Design the sheet for a servo rotor's core. The core carries the magnets and passes their torque, 135 N m at peak, to the shaft at up to 2000 rpm.

The shaft's seat is 48.06 mm in diameter, with a groove 8 mm wide whose floor lies 21 mm from the axis. The magnets form two rows, each of eight on a 95 mm length of core. Their inner faces have a 42 mm radius, and neighbours in a row leave 1.8 mm between their edges. To reduce cogging, one row stands 3.75° to one side of the shaft's groove and the other 3.75° to the other side. Magnets are bonded, so something must place them while the glue sets.

Sheet thickness is 0.5 mm, 380 to a motor, for 3,000 motors a year. Low inertia is welcome.

One sheet can make both rows. Its poles stand 3.75° off the key, so turning one stack over moves them to the other side and gives the 7.5° between rows. One outline in a progressive die then covers all 1.14 million sheets.

The 48 mm bore is 0.06 mm tight on the shaft. A tongue 7.9 mm wide, stamped in the bore, reaches 2.8 mm inward into the groove, so no loose key is needed. At 135 N m its flank carries under 20 MPa.

Outside, the 84 mm circle has eight ribs, 1.6 mm wide and 1 mm high, which place the magnets. Eight 9 mm holes lighten the core. They lie behind the pole middles, where the flux parts to either side and the iron is least needed. Four half-shear pegs of 2 mm hold the stack. The sheet is M400-50A.

The model, in FreeCAD:

```python
"""Rotor lamination."""

import math
import FreeCAD as App
import Part
from FreeCAD import Vector

SHEET_T = 0.5
PEG_D, PEG_H, PEG_FIT = 2, 0.25, 0.02  # half-shear pegs, which the die presses into the next sheet of each stack
POLES, STAGGER = 8, 7.5
CORE_D, CORE_BORE, CORE_HOLE_D, CORE_HOLE_PCD, CORE_PEG_PCD = 84, 48, 9, 66, 58
CORE_RIB_W, CORE_RIB_H, PUNCH_R = 1.6, 1, 0.25
CORE_KEY_W, CORE_KEY_DEPTH, CORE_KEY_PLAY = 8, 3, 0.1


def polar(radius, degrees):
    return radius * math.cos(math.radians(degrees)), radius * math.sin(math.radians(degrees))


CORE_PEGS = [polar(CORE_PEG_PCD / 2, STAGGER / 2 + 360 * (k + 0.5) / POLES) for k in range(0, POLES, 2)]


def rounded_block(x, length, width, radius):
    """A block of sheet thickness, centred on (x, 0), with its upright edges rounded."""
    block = Part.makeBox(length, width, SHEET_T, Vector(x - length / 2, -width / 2, 0))
    upright = [e for e in block.Edges if e.BoundBox.ZLength > SHEET_T / 2]
    return block.makeFillet(radius, upright)


def core_sheet():
    """The poles stand half the stagger off the key, so the same stack turned over makes the other row."""
    rib = rounded_block(CORE_D / 2, 2 * CORE_RIB_H, CORE_RIB_W, PUNCH_R)
    ribs = [
        rib.rotated(Vector(0, 0, 0), Vector(0, 0, 1), (STAGGER + 360 / POLES) / 2 + 360 * k / POLES)
        for k in range(POLES)
    ]
    core = Part.makeCylinder(CORE_D / 2, SHEET_T).multiFuse(ribs)

    holes = [
        Part.makeCylinder(CORE_HOLE_D / 2, SHEET_T, Vector(*polar(CORE_HOLE_PCD / 2, STAGGER / 2 + 360 * k / POLES), 0))
        for k in range(POLES)
    ]
    bore = Part.makeCylinder(CORE_BORE / 2, SHEET_T)
    core = core.cut(holes + [bore])

    key = rounded_block(
        CORE_BORE / 2, 2 * (CORE_KEY_DEPTH - 2 * CORE_KEY_PLAY), CORE_KEY_W - CORE_KEY_PLAY, 2 * PUNCH_R
    )
    return core.fuse(key).removeSplitter()


pegs = [Part.makeCylinder(PEG_D / 2, PEG_H, Vector(x, y, SHEET_T)) for x, y in CORE_PEGS]
sockets = [Part.makeCylinder((PEG_D - PEG_FIT) / 2, PEG_H, Vector(x, y, 0)) for x, y in CORE_PEGS]

sheet = core_sheet().multiFuse(pegs).cut(sockets)

result = sheet.removeSplitter()
Part.show(result)
```
